This cross-member carries the shelf of a floor easel and is lifted at its middle. Positions are from its centre.

- End plates 4.76 mm thick close both ends; their outer faces are 521.6 mm apart
- The shelf, 618 mm long, lies on top, with its back edge 13.75 mm forward of centre
- Behind the shelf a 100 × 51 mm foot plate carries a tall guide
- A crank-shaft housing, 23.8 mm across, passes front to back through the centre without touching
- A drive pad 80 mm wide is fixed behind, with screws 22 mm apart in height around the housing
- A cover hangs below on two 4.2 mm tapping screws, 23 mm either side of the middle and 9.75 mm forward
- Load: 500 N on the shelf, at worst half at each end
- Indoors; 300 a year

The load sits out at the shelf's ends while the lift is at the middle, so the beam is a double cantilever. Half the load at 309 mm gives 250 × 309 = 77 Nm.

Mild steel tube, 63.5 mm deep, 44.5 mm tall and 1.6 mm thick, carries that at about 16 MPa, even at the central hole. Laid with its wide side flat, it gives 18 mm of seat to the shelf and about 45 mm to the foot plate behind it. It is sawn to 512.1 mm, which leaves the two end plates at the required spacing.

The housing hole is 24.5 mm, so there is about 0.3 mm of air all round and the beam does not load the housing. It lies at mid-height, where bending stress is lowest. Two 3.3 mm pilot holes in the underside take the cover's screws. All holes are drilled in one jig.

The model, in FreeCAD:

```python
"""Beam. It lies along z from one end, at z = 0, with its middle at BEAM_L / 2; x points down and y to the back."""

import FreeCAD as App
import Part
from FreeCAD import Vector

INCH = 25.4  # tube, bar and sheet come in inch sizes
WALL = 1.5  # tube wall
THICK = 4.76
PLAY = 0.3  # a side, on sliding members
PILOT_D = 3.3  # for 4.2 tapping screws
MAIN_T = 7 / 8 * INCH
SIDE_X = 280
BEAM_H = 1.75 * INCH
BEAM_D = 2.5 * INCH
BEAM_WALL = 1.6
BEAM_FRONT = -22
BEAM_Y = BEAM_FRONT + BEAM_D / 2
BLOCK_T = 27
BLOCK_SHIM = (5, 10, 1.5)  # a pack of 0 to 3, chosen at assembly: it takes up the welded frame's error in width
BLOCK_X = SIDE_X + MAIN_T / 2 - WALL - PLAY - BLOCK_T
BEAM_L = 2 * (BLOCK_X - BLOCK_SHIM[2] - THICK)
HOUSING_HOLE = 24.5
FLOOR_SCREWS = (-23, 23)


def rounded_bar(w, h, length, radius):
    bar = Part.makeBox(w, h, length, Vector(-w / 2, -h / 2, 0))
    corners = [e for e in bar.Edges if abs(e.tangentAt(e.FirstParameter).z) > 0.99]
    return bar.makeFillet(radius, corners)


def tube(w, h, length, wall=WALL):
    outer = rounded_bar(w, h, length, 2 * wall)
    inner = rounded_bar(w - 2 * wall, h - 2 * wall, length, wall)
    return outer.cut(inner)


housing_hole = Part.makeCylinder(
    HOUSING_HOLE / 2, 2 * BEAM_D, Vector(0, -BEAM_D, BEAM_L / 2), Vector(0, 1, 0)
)
floor_pilots = [
    Part.makeCylinder(PILOT_D / 2, 2 * WALL, Vector(BEAM_H / 2, -BEAM_Y, BEAM_L / 2 + x), Vector(-1, 0, 0))
    for x in FLOOR_SCREWS
]

beam = tube(BEAM_H, BEAM_D, BEAM_L, BEAM_WALL).cut([housing_hole] + floor_pilots)

result = beam
Part.show(result)
```
